Right-hand cover of a table tennis robot's neck, below and behind its ball-shaped head. Datum: head's centre, x right, y rearward, z up.

- A left cover meets it at x 0.
- Head: 97 mm radius, tilting about x. A 60 mm wide slot in its rear and underside must stay hidden. With the head fully up, the slot's round end is centred 106.7 degrees below the rear horizontal. With the head fully down, its upper end stands 42 degrees above the rear horizontal, where a guard on the neck frame fills it from 11 degrees up.
- Neck frame: face at x 2, with two 4 mm pegs, 6 long, at (y, z) 22, -107 and 118.5, -83. It has 3.9 mm holes at 127, -98 and 110, -68, where the left cover takes 3.5 mm screws.
- The column below ends at z -113, 61 mm to each side and from y -6 back to y 146. Its top falls about 1 mm to front and rear, and a lip at its front, 29 mm to each side, rises to z -106 under the chin. The neck turns 25 degrees each way over it.
- A folded tray may be pushed against the cover by hand.
- No fingers or balls in the gaps.
- 3,000 a year.

What matters here is an even, narrow gap round a moving ball. The cover forms half of a spherical cup of 98 mm radius, 1 mm outside the head. Screws alone would let that gap wander, so two tight 4 mm holes on the frame's pegs, 99 mm apart, place the cover, and the screws only hold it.

The cup ends about 114 degrees below the rear horizontal, but the slot's round end reaches about 124 with the head fully up. A tongue under the chin therefore carries on to nearly 127.

It is an ABS moulding with 2.5 mm walls, drawn sideways. The screws sit at the bottom of 8 mm wells and reach through to the left cover. The lower edge lies 0.6 mm above z -113 at x 0 and rises outward with its draft; as the column's top falls away too, the gap round the edge is 1.2 to 2 mm, widest behind the lip. The edge follows the column's outline at the sides and rear, so the joint looks closed there when the head points ahead; the nose stands 18 mm behind the column's front. The nose is 0.6 mm proud, out to an edge about 46 mm to the side.

The part in CadQuery (millimetres):

```python
"""Cowl right."""

from math import cos, hypot, radians, sin, tan
import cadquery as cq

WALL = 2.5
DRAFT = 0.6
LARGE_CLEAR = 3.9  # for 3.5 thread-forming screws
WELL_BORE, WELL_OUTSIDE = 8, 12  # a sunk screw's well
PAN_Y, SEAM = 125, 395
STEP_R = 48
STEP_Z = 414
TILT_RANGE = (-20, 40)
HEAD_Y, HEAD_Z, HEAD_R, TILT = 57, 508, 97, 16
NECK_Y = PAN_Y - HEAD_Y
YOKE_FIN = 2
COWL_ROWS = [(-120, 64, 13, 146), (-98, 57, 11, 140), (-76, 49.5, 10, 129), (-54, 41.5, 12, 116), (-32, 33, 20, 102), (-10, 23, 34, 80)]  # height, half width, front, back
COWL_FOOT = SEAM + 0.6 - HEAD_Z
COWL_STEP = 0.6  # the nose stands this much proud within a circle of radius STEP_R, whose edge draws with the cavity
CUP_IN, CUP_LEAN, CUP_SPAN, CUP_SEAM = HEAD_R + 1, 49, 65, (0, -0.6, 0.8)
COWL_SCREWS = [(127, -98), (110, -68)]
COWL_PEGS, COWL_PEG_HIGH, COWL_PEG_BOSS = [(22, -107), (118.5, -83)], 6, 7  # two tight pegs on each side of the yoke set the cup's gap to the head
NECK_SLOT = (-6, 82.7)
CHIN_LEAN, CHIN_SPAN = NECK_SLOT[1] + TILT_RANGE[1] - TILT, 20  # a tongue of the cup covers the round end at full lift
PEG = 4


def polar(r, angle):
    return r * cos(radians(angle)), r * sin(radians(angle))


def lean(height, draft=DRAFT):
    return height * tan(radians(draft))


def bosses(points, start, end, d, draft=DRAFT):
    """Round bosses or core pins along x, of diameter d at start, which widen toward end."""
    height = end - start
    cones = [
        cq.Solid.makeCone(d / 2, d / 2 + lean(height, draft), height, cq.Vector(start, y, z), cq.Vector(1, 0, 0))
        for y, z in points
    ]
    return cq.Workplane(obj=cq.Compound.makeCompound(cones))


def holes(points, depth, d):
    pins = [cq.Solid.makeCylinder(d / 2, depth, cq.Vector(0, y, z), cq.Vector(1, 0, 0)) for y, z in points]
    return cq.Workplane(obj=cq.Compound.makeCompound(pins))


def half_oval(height, low, high, reach, past):
    """Half a shell's section: from low to high along the parting, and reach out along x."""
    middle, half, rise = (low + high) / 2, (high - low) / 2, reach + past
    quarter = [(1, 0), (0.947, 0.392), (0.74, 0.74), (0.392, 0.948)]  # a slightly full ellipse that leans in from the parting
    outline = [*quarter, (0, 1), *[(-u, w) for u, w in quarter[::-1]]]
    points = [cq.Vector(rise * w - past, middle + half * u, height) for u, w in outline]
    ways = [cq.Vector(way * 0.395 * rise, -0.008 * half, 0) for way in (1, -1)]
    curve = cq.Edge.makeSpline(points, tangents=ways, parameters=list(range(9)), scale=False)
    return cq.Wire.assembleEdges([curve, cq.Edge.makeLine(points[-1], points[0])])


def slopes(rows, k, column):
    """How much thicker a wall measures in a level section where its row slopes."""
    a, b = rows[max(k - 1, 0)], rows[min(k + 1, len(rows) - 1)]
    return hypot(1, (b[column] - a[column]) / (b[0] - a[0]))


def cowl_form(inset):
    sections = []
    for k, (z, half, front, back) in enumerate(COWL_ROWS):
        side_wall, front_wall, back_wall = [inset * slopes(COWL_ROWS, k, column) for column in (1, 2, 3)]
        foot = z - 1 if inset and k == 0 else z
        sections.append(half_oval(foot, front + front_wall, back - back_wall, half - side_wall, 1 + inset / 2))
    return cq.Workplane(obj=cq.Solid.makeLoft(sections))


def ball(r, seam):
    """A sphere with its poles on the x axis."""
    return cq.Workplane(cq.Plane((0, 0, 0), seam, (1, 0, 0))).sphere(r)


def dish(middle, span, inner, outer):
    """A round piece of spherical shell, whose middle lies that many degrees below the rear horizontal."""
    plane = cq.Plane((0, 0, 0), (0, *polar(1, -middle)), (0, *polar(1, 90 - middle)))
    return (
        cq.Workplane(plane)
        .moveTo(inner, 0)
        .threePointArc(polar(inner, -span / 2), polar(inner, -span))
        .lineTo(*polar(outer, -span))
        .threePointArc(polar(outer, -span / 2), (outer, 0))
        .close()
        .revolve(360, (0, 0, 0), (1, 0, 0))
    )


inside = (
    bosses(COWL_SCREWS, YOKE_FIN, 60, WELL_OUTSIDE)
    .union(bosses(COWL_PEGS, YOKE_FIN + 0.3, 60, COWL_PEG_BOSS))
    .intersect(cowl_form(WALL / 2))
)

step = cq.Solid.makeCylinder(STEP_R, NECK_Y, cq.Vector(0, 0, STEP_Z - HEAD_Z), cq.Vector(0, 1, 0))
nose = cowl_form(-COWL_STEP).intersect(cq.Workplane(obj=step))

beyond = cq.Workplane("YZ").rect(1800, 1800).extrude(-900)
below = (
    cq.Workplane("XZ", origin=(0, -100, 0))
    .polyline([(-1, COWL_FOOT), (80, COWL_FOOT + lean(81)), (80, -140), (-1, -140)])
    .close()
    .extrude(-300)
)

part = (
    dish(CUP_LEAN, CUP_SPAN, CUP_IN - 5, CUP_IN + WALL)  # the cup that the head turns in
    .union(cowl_form(0).add(nose))
    .cut(cowl_form(WALL))
    .cut(ball(CUP_IN, CUP_SEAM))
    .union(dish(CHIN_LEAN, CHIN_SPAN, CUP_IN + 0.2, CUP_IN + WALL - 0.3))
    .cut(beyond.add(below))
    .union(inside)
)

seat = YOKE_FIN + COWL_PEG_HIGH - 0.5
peg_tips = bosses(COWL_PEGS, seat, 50, PEG, -DRAFT).intersect(cowl_form(WALL))
wells = bosses(COWL_SCREWS, YOKE_FIN + WALL, 60, WELL_BORE)

result = (
    part.cut(holes(COWL_PEGS, seat, PEG).add(peg_tips))
    .cut(wells.add(holes(COWL_SCREWS, 6, LARGE_CLEAR)))
)
```
